- Closes the cable opening at the rear of a robot's base and carries its two supply sockets.
- Datum: centre of the opening, which is 60 mm high and 104 wide. M5 threads surround it at heights ±35.5, each at widths -58, 0 and +58.
- Power socket: 48 mm body, 56 mm square flange 3 mm thick, M4 x 8 screws on a 45 mm square.
- Signal socket: 32 mm body, 40 mm flange, screws on a 31 mm square.
- A 5 mm steel shelf for the cable clip is welded to the inner face, from 27 to 22 mm below centre and from width -36 to +8. A notch of 5 mm radius in its welded edge, at width -1.5, keeps it clear of one of the power socket's screws. It must come out through the opening with the plate.
- Loads: plugging, and pull on the cables. IP40 indoors. 300 a year.

Both sockets have to share a 104 mm opening, and their flanges already take 96. I put the power socket 21 mm to one side of the centre and the signal socket 31 mm to the other. That leaves 4 mm between the flanges and an 11.5 mm web between the holes.

The plate is flat S235, cut by laser, because the shelf is welded to it. At 5 mm thick it takes the M4 threads itself: an 8 mm screw through a 3 mm flange fills the thread and ends flush, so no nuts are needed behind. The body holes are 0.5 mm over size.

The outline is 84 x 130 mm. It overlaps the opening by 12 and 13 mm, with the M5 holes near the middle of that border. Plate and shelf are powder coated together after welding. Coated all over, the plate would have no sure earth, though it carries the 220 V socket, and its M4 threads would clog. So the threads must be plugged for coating, and the border of the inner face that overlaps the base must stay bare, as must the base's face under it.

The part in CadQuery (millimetres):

```python
"""Connector plate, drawn lying flat: x is height and y is width from the opening's centre; z = 0 is the inner face, which bears on the base."""

import cadquery as cq

CLEAR = {3: 3.4, 4: 4.5, 5: 5.5, 6: 6.6, 8: 9, 10: 11, 12: 13.5}


def corners(a, b, centre=(0, 0)):
    return [(centre[0] + u * a / 2, centre[1] + v * b / 2) for u, v in ((1, 1), (-1, 1), (-1, -1), (1, -1))]


PORT_PLATE = (84, 130)
PORT_T = 5
PORT_BOLTS = corners(71, 116) + [(35.5, 0), (-35.5, 0)]
POWER_INLET = {"y": 21, "shell": 48, "bolts": 45}
SIGNAL_INLET = {"y": -31, "shell": 32, "bolts": 31}  # neither takes the other's plug

INLETS = {"Power socket": POWER_INLET, "Signal socket": SIGNAL_INLET}
SOCKET_HOLES = [
    hole for inlet in INLETS.values() for hole in corners(inlet["bolts"], inlet["bolts"], (0, inlet["y"]))
]
size = PORT_PLATE
thickness = PORT_T
radius = 6
holes = [
    (PORT_BOLTS, CLEAR[5]),
    *(([(0, inlet["y"])], inlet["shell"] + 0.5) for inlet in INLETS.values()),
    (SOCKET_HOLES, 4),
]

piece = cq.Workplane("XY").rect(*size).extrude(thickness).edges("|Z").fillet(radius)
for places, d in holes:
    piece = piece.cut(cq.Workplane("XY").pushPoints(places).circle(d / 2).extrude(thickness))

result = piece
```
